We need the rail that ties two corner posts of a welded machine frame together, low and high, front and rear. One piece should serve all four places. The posts are steel, 60 mm square, with 1,176 mm between their facing sides. Take the middle of the rail's axis as datum.

On the low front rail stand two 60 mm square steel posts, 480 mm either side of the middle. Each can press down with 2.5 kN when the press loads the heater from one side only. Two sheet doors of about 4 kg each turn on M6 shoulder screws that enter the rail's top face 406 mm either side of the middle and 16 mm forward of the axis. The high front rail takes the roof screws, also M6, at the same places. The frame is painted and stands indoors. We build 40 machines a year, so 160 rails.

The rail is welded at both ends and carries posts on top, so I use S235 square tube, 60 x 60 x 6 mm, the same width as the posts. It is sawn square to 1,176 mm, welded in, then drilled and tapped, and powder-coated with the threads masked.

The 6 mm wall is there for the screws: it holds six turns of M6, so no nuts or inserts are needed inside a closed tube. The two holes go through the top wall only, at 406 mm either side and 16 mm forward.

Strength follows easily. Each post load acts 108 mm from the rail's end, so the moment is 2,500 x 108 = 0.27 kNm. At the tapped hole that gives about 15 MPa. The rear rails carry the same two holes unused, which keeps it to one piece.

The part in FreeCAD (millimetres):

```python
"""Cross rail."""

import FreeCAD as App
import Part
from FreeCAD import Vector

WIDTH = 1300
SHEET = 2
SIDE = WIDTH / 2
DOOR_W = 422
PIVOT = 16
PIVOT_X = DOOR_W - PIVOT
TUBE = 60
WALL = 6
TUBE_R = 9
HALF = TUBE / 2
CORNER_X = SIDE - SHEET - HALF
FRONT_Y = SHEET + HALF
RAIL_SCREW_OFF = FRONT_Y - PIVOT


def pair(x, y=0):
    return [Vector(-x, y, 0), Vector(x, y, 0)]


def bar(length, size, r):
    box = Part.makeBox(length, size, size, Vector(-length / 2, -size / 2, -size / 2))
    long_edges = [e for e in box.Edges if e.BoundBox.XLength > length / 2]
    return box.makeFillet(r, long_edges)


def tube(length):
    return bar(length, TUBE, TUBE_R).cut(bar(length, TUBE - 2 * WALL, TUBE_R - WALL))


screw_holes = [
    Part.makeCylinder(6 / 2, HALF, p) for p in pair(PIVOT_X, -RAIL_SCREW_OFF)
]

rail = tube(2 * (CORNER_X - HALF)).cut(screw_holes)

result = rail
Part.show(result)
```
